- One of two identical halves that keep the balls of a bearing evenly spaced.
- Datum: the ball plane and the bearing's axis.
- Balls: ten of 12.7 mm on a 70 mm circle.
- Inner ring: 62.5 mm outside diameter. Outer ring: 78 mm bore.
- Seal: its inner face is 8 mm from the ball plane.
- Rivets: ten on the same circle, midway between the balls. Their shoulders hold the two halves 6 mm apart, and their stems are 1.8 mm.
- Loads are light: the cage only guides the balls, at up to 300 rpm of the shaft, in grease.
- 4,000 a year.

A ribbon pressed from 0.8 mm DC01 strip suits the light load and the narrow space. It is 63.5 mm inside and 76.5 mm outside, which leaves 0.5 mm to the inner ring and 0.75 mm to the outer.

Each pocket is part of a sphere of 6.55 mm radius, so a ball has 0.2 mm of clearance. The pocket's back stands 7.35 mm from the ball plane, 0.65 mm short of the seal.

The 6 mm gap between the halves helps the press. The flats lie 3 mm from the ball plane, so the pockets are only 3.55 mm deep and the ribbon stretches about 11% along the ball circle. Halves that met face to face would need full half-spheres and far more stretch.

Holes of 1.9 mm take the rivets on the flats between pockets. They are pierced after forming, so the drawing of the pockets can't pull them out of place.

The part in CadQuery (millimetres):

```python
"""Cage half. A ribbon that cups one side of each ball, 11% longer than the ball circle; z = 0 is the ball plane."""

import math

import cadquery as cq

BALLS, BALL_D, BALL_CIRCLE = 10, 12.7, 70
CAGE_T, CAGE_W, CAGE_POCKET, CAGE_BEND = 0.8, 6.5, 6.55, 1
CAGE_GAP = 6
RIVET_HOLE = 1.9


def cage_form(rise):
    """A disc with a dome over each ball: the cage's inside at rise 0, its outside at CAGE_T."""
    reach, flat = CAGE_POCKET + CAGE_T + CAGE_BEND, CAGE_GAP / 2 + rise
    radius, bend = CAGE_POCKET + rise, CAGE_BEND + CAGE_T - rise
    # Centre of the bend, which touches both the flat and the dome
    bend_z = flat + bend
    bend_x = math.sqrt((radius + bend) ** 2 - bend_z**2)
    k = radius / (radius + bend)
    dome = (
        cq.Workplane("XZ")
        .moveTo(0, flat - BALL_D)
        .lineTo(reach, flat - BALL_D)
        .lineTo(reach, flat)
        .lineTo(bend_x, flat)
        .tangentArcPoint((bend_x * k, bend_z * k), relative=False)
        .tangentArcPoint((0, radius), relative=False)
        .close()
        .revolve(360, (0, 0, 0), (0, 1, 0))
        .val()
    )
    domes = (
        cq.Workplane("XY")
        .polarArray(BALL_CIRCLE / 2, 0, 360, BALLS)
        .eachpoint(lambda loc: dome.moved(loc))
    )
    return (
        cq.Workplane("XY", origin=(0, 0, flat))
        .circle(BALL_CIRCLE / 2 + 2 * reach)
        .extrude(-2 * reach)
        .union(domes)
    )


rivet_holes = (
    cq.Workplane("XY")
    .polarArray(BALL_CIRCLE / 2, 180 / BALLS, 360, BALLS)
    .circle(RIVET_HOLE / 2)
    .extrude(BALL_D)
)

cage = (
    cq.Workplane("XY")
    .circle((BALL_CIRCLE + CAGE_W) / 2)
    .circle((BALL_CIRCLE - CAGE_W) / 2)
    .extrude(BALL_D)
    .intersect(cage_form(CAGE_T))
    .cut(cage_form(0))
    .cut(rivet_holes)
)

result = cage
```
